We need the deck that cargo stands on under a transport drone, 50 a year. It carries 100 kg in crates of 600 x 400 mm, the long side fore and aft, slid in from nose or tail. Up to 500 N may push sideways.

Take the floor's centre as datum, x forward. A frame of 25 mm wide beams supports it from below: two across the aircraft at x ±197.5, two joining them at y ±100, and four running on from them at y ±100 to x ±380. The deck should cover the frame's fore and aft ends, so that crates don't catch. Four 8 mm rods pass through at x ±197.5, y ±300, with nuts above, each of which also holds down a lashing ring for the crates. Upright tubes at x ±230 leave 820 mm of width. Rain, grit and scraping crates are normal.

The frame does the carrying, so the sheet only spans its gaps. The largest closed one is 370 x 175 mm. With the whole 1,000 N spread on it, the pressure is 0.0154 MPa and the stress about 0.62 x 0.0154 x 175² / 1.52² = 127 MPa. Beyond the beams at y ±100 the sheet spans 370 mm between the two across, with a free outer edge. A crate lies over both of these, so it presses there with 1,000 / (600 x 400) = 0.0042 MPa, and the stress is at most 0.75 x 0.0042 x 370² / 1.52² = 187 MPa. That suits thin, hard 7075-T6, 1.52 mm thick, which also resists dents. It cannot be welded well, so it is bonded to the beams.

The outline is an octagon 770 mm across flats, which reaches 5 mm past the frame's ends. Cutting off the corners saves about 0.4 kg, and a centred crate still stands wholly on the sheet. Corners are rounded to 10 mm.

Four 9 mm holes pass the rods. It is a single flat laser cut, anodised against wear and weather.

CAD program (CadQuery, mm):

```python
"""Load floor."""

import math

import cadquery as cq

CLEAR = {3: 3.4, 4: 4.5, 5: 5.5, 6: 6.6, 8: 9}
GEAR_D = 40
HANGER_X = 230
FLOOR_FLATS = 770
FLOOR_T = 1.52
BEAM_W = 25
ROD_X = HANGER_X - (GEAR_D + BEAM_W) / 2
ROD_Y = 300
RODS = [(sx * ROD_X, sy * ROD_Y) for sx in (1, -1) for sy in (1, -1)]


def octagon(flats, turn=22.5):
    radius = flats / 2 / math.cos(math.pi / 8)
    angles = [math.radians(turn + 45 * i) for i in range(8)]
    points = [(radius * math.cos(a), radius * math.sin(a)) for a in angles]
    return cq.Workplane("XY").polyline(points).close()


floor = (
    octagon(FLOOR_FLATS)
    .extrude(FLOOR_T)
    .edges("|Z")
    .fillet(10)
    .faces(">Z")
    .workplane(origin=(0, 0, 0))
    .pushPoints(RODS)
    .hole(CLEAR[8])
)

result = floor
```
